A 41 g jointed doll rides a small indoor robot and needs a saddle, 200 a year. It rests on the top edge of a 4 mm upright on the centreline, 104 mm above the floor, which has a tab 4 mm high at x 41 to 49 behind the front axle; the doll's seat is at z 108, flat from x 44.5 to 53 and about 6 mm wide, and curves up behind that. The thighs, 14 mm thick, run from hips at x 48.5, y ±10.5, z 112 down to knees at x 40.1, y ±25.7, z 80.5, and must not be pushed apart.

The gap between upright and doll is 4 mm, so a single layer of 4 mm plywood fills it, and the upright's tab ends flush with the top. I laser-cut the outline and a mortise with 0.1 mm of play a side, and glue the joint.

The thighs decide the shape. At the saddle's top face their inner sides are only about 4.7 mm from the centreline, so the nose is 8.6 mm wide, or 4.3 mm a side. Behind them, from x 58, the saddle widens to 16 mm for its looks alone: the doll sits on the nose, and its pelvis passes more than 2 mm above the wide part. It is 29 mm long in all, from x 34 to 63.

The load is 0.4 N, so strength decides nothing here. The outer corners are rounded at 1.5 to 3.5 mm, which makes it look like a saddle and leaves no sharp points near fingers.

The part in build123d (millimetres):

```python
"""Saddle: x rearward from the front axle, y from the centreline, z up from the underside, which lies 104 mm above the floor."""

from build123d import *

PLY = 4  # set to the measured sheet: every slot follows it
PLAY = 0.1  # a side, in every slot and mortise
SADDLE_FRONT = 34
SADDLE_REAR = 63
SADDLE_TAB = (41, 49)


def patch(x0, x1, y0, y1, mode=Mode.SUBTRACT):
    """A rectangle between limits in the open sketch."""
    with Locations(((x0 + x1) / 2, (y0 + y1) / 2)):
        Rectangle(abs(x1 - x0), abs(y1 - y0), mode=mode)


def mortise(x0, x1, y0, y1):
    """The room for a tab between these limits, with its play."""
    patch(x0 - PLAY, x1 + PLAY, y0 - PLAY, y1 + PLAY)


def outline(corners):
    """A face in the open sketch through corners (x, y), or (x, y, radius) where they are rounded."""
    with BuildSketch() as face:
        with BuildLine():
            Polyline(*[c[:2] for c in corners], close=True)
        make_face()
        for x, y, r in (c for c in corners if len(c) == 3):
            fillet(face.vertices().sort_by_distance((x, y, 0))[0], r)
    add(face.sketch)


def both_sides(corners):
    """The corners of one half, followed by their mirror images about y = 0."""
    return corners + [(c[0], -c[1], *c[2:]) for c in reversed(corners)]


with BuildPart() as part:
    with BuildSketch():
        outline(both_sides([(SADDLE_FRONT, -4.3, 3.5), (56.5, -4.3, 2), (58, -8, 1.5), (SADDLE_REAR, -8, 2.5)]))  # the waist clears the thighs
        mortise(*SADDLE_TAB, -PLY / 2, PLY / 2)
    extrude(amount=PLY)

result = part.part
```
